The pulleys at the top of a weight tower need a closure at the rear that comes off for cable changes. The opening lies between a straight post and a bent tube, 415 apart, whose inner corner has a radius of 150. Measure from the corner between the straight post's inner face and the underside of the top tube. Three brackets with M6 threads stand at 25.5 across and 68 down, 250 across and 25.5 down, and 350 across and 98 down, with their faces 4 inside the tower's rear surface. A bridge plate on 8 mm lugs crosses the opening, from 122 to 136 down with its lugs, and should be hidden. A separate guard begins 150 down. Passers-by may lean on it. 300 a year, powder-coated frame around it.

A flat sheet is enough here, as the brackets already hold it in its plane. I choose 3 mm S235, laser-cut and powder-coated like the frame around it. On brackets 4 mm inside the rear surface, the sheet ends 1 mm below flush, so no edge stands out to catch clothing.

The outline follows the opening with 2 mm of clearance, which takes up the coating and the pull of the frame's welds. The curved corner therefore has a radius of 148, concentric with the tube's 150. The lower edge is straight and lies 136 down, level with the underside of the lugs, so bridge and lugs are both hidden. That leaves 14 mm to the guard below, too little for a hand.

The three holes are 7.6 mm for M6 screws. The extra play lets the sheet be centred in its opening although the brackets sit on three different pieces of the tower.

The part in CadQuery (millimetres):

```python
"""Header cover.

x runs from the straight post's outer face and y up from the floor, so the corner
that the brief measures from lies at x = 50, y = 1508. The outer face is at z = 0.
"""

import math

import cadquery as cq

THIN = 50
FLANGE = 8
M6 = 6.6
RIVET_HEAD = 1.5
TOWER_L = 515
HEIGHT = 1558
TOWER_R = 175
TOP = HEIGHT - THIN
HEADER_Z = 1372
SHEET = 3
ROD_TOP = HEADER_Z + FLANGE
ROD_PLATE = (406, 72, 6)
CLIP_HOLES = (27, 24)
COVER_CLIPS = (1440, 300, 400)  # on the upright, under the top tube and on the rod plate


def header(gap):
    """The opening under the tower's top, less a gap."""
    left, top = THIN + gap, TOP - gap
    r = TOWER_R - THIN / 2 - gap
    cx, cy = TOWER_L - THIN - gap - r, top - r
    return (
        cq.Workplane("XY")
        .moveTo(left, HEADER_Z)
        .lineTo(cx + math.sqrt(r**2 - (HEADER_Z - cy) ** 2), HEADER_Z)
        .threePointArc((cx + r * math.sqrt(0.5), cy + r * math.sqrt(0.5)), (cx, top))
        .lineTo(left, top)
        .close()
    )


ROD_PLATE_TOP = ROD_TOP + ROD_PLATE[2]
HEADER_CLIPS = [
    (THIN + RIVET_HEAD + CLIP_HOLES[1], COVER_CLIPS[0]),
    (COVER_CLIPS[1], TOP - RIVET_HEAD - CLIP_HOLES[1]),
    (COVER_CLIPS[2], ROD_PLATE_TOP + CLIP_HOLES[1]),
]

sheet = header(2).extrude(SHEET)
clip_holes = cq.Workplane("XY").pushPoints(HEADER_CLIPS).circle((M6 + 1) / 2).extrude(SHEET)

result = sheet.cut(clip_holes)
```
